Under a drone's nose a carrier holds the gimbal camera in front and the user's payload behind. 150 a year.

Datum: the camera's pan axis; y points to the rear, mm.
- Hung from the deck by four M4 standoffs, 30 long, at (±18, 47) and (±18, 77).
- Camera with its tray, 0.6 kg, hangs on four rubber balls that button into 8 mm holes in 2.5 mm material at (±30, ±28).
- If a ball tears, two M3 catch bolts from below at (±32, 0) must hold the camera.
- Payload, 2 kg, on four M4 screws from below at (±20, 93) and (±20, 113).
- Landings at 3 g.
- The engine begins at y = 147.
- The camera's lead comes down through the middle.

Every fixing lies in one plane, and the rubber balls ask for 2.5 mm, so a flat laser-cut plate does the whole job. I use 6061-T6, tumbled so that no edge cuts the rubber, then anodised.

The front is 80 × 76 mm round the balls. Behind it a 56 mm wide tail runs to y = 121, clear of the engine.

The payload is the heavier load: 59 N at 3 g, 26 mm behind the nearest standoffs, gives 1.5 N m. There the tail has 47 mm of metal beside the holes, 49 mm³, so 31 MPa. The camera's 18 N matters less.

A 40 × 44 mm window in front passes the camera's lead and saves weight, as do the slots along the middle. The payload and catch bolts come from below, so their holes, 5.4 and 4.2 mm, take clinch nuts on top, where no spanner fits well under the deck.

The part in build123d (millimetres):

```python
"""Camera arm, underside on z = 0. The origin lies 205 mm behind the camera's pan axis; y points to the rear."""

from build123d import *

CLEAR = {2: 2.4, 3: 3.4, 4: 4.5, 5: 5.5, 6: 6.6}  # clearance holes
CLINCH = {3: (6.3, 1.5, 4.2), 4: (7.9, 2, 5.4), 6: (11, 4, 8.7)}  # body, its height, shank
CAMERA_Y = -205
DAMPER_HOLE = 8
ARM_T = 2.5
CAMERA_PLATE = (80, 76, 9)
DAMPERS = [(x, y) for x in (-30, 30) for y in (-28, 28)]
HANGERS = [(x, y) for x in (-18, 18) for y in (-128, -158)]
PAYLOAD_Y, PAYLOAD_PITCH = -102, (40, 20)  # four M4 nuts for a payload, on the camera arm's tail
TRAY_CATCHES = [(-32, 0), (32, 0)]
CUT = Mode.SUBTRACT
CAMERA_DAMPERS, CAMERA_CATCHES = ([(x, CAMERA_Y + y) for x, y in points] for points in (DAMPERS, TRAY_CATCHES))
PAYLOAD_NUTS = [(x * PAYLOAD_PITCH[0] / 2, PAYLOAD_Y + y * PAYLOAD_PITCH[1] / 2) for x in (-1, 1) for y in (-1, 1)]

with BuildPart() as p:
    with BuildSketch():
        with Locations((0, CAMERA_Y)):
            RectangleRounded(*CAMERA_PLATE)
        with Locations((0, PAYLOAD_Y + PAYLOAD_PITCH[1] / 2 + 8)):
            RectangleRounded(56, 96, 8, align=(Align.CENTER, Align.MAX))
        with Locations((0, CAMERA_Y)):
            RectangleRounded(40, 44, 8, mode=CUT)
        for d, places in ((CLEAR[4], HANGERS), (CLINCH[4][2], PAYLOAD_NUTS), (DAMPER_HOLE, CAMERA_DAMPERS), (CLINCH[3][2], CAMERA_CATCHES)):
            with Locations(*places):
                Circle(d / 2, mode=CUT)
        with Locations((0, -145), (0, PAYLOAD_Y - 2)):
            SlotOverall(30, 18, rotation=90, mode=CUT)
        with Locations((0, CAMERA_Y - 30), (0, CAMERA_Y + 30)):
            SlotOverall(36, 7, mode=CUT)
    extrude(amount=ARM_T)

result = p.part
```
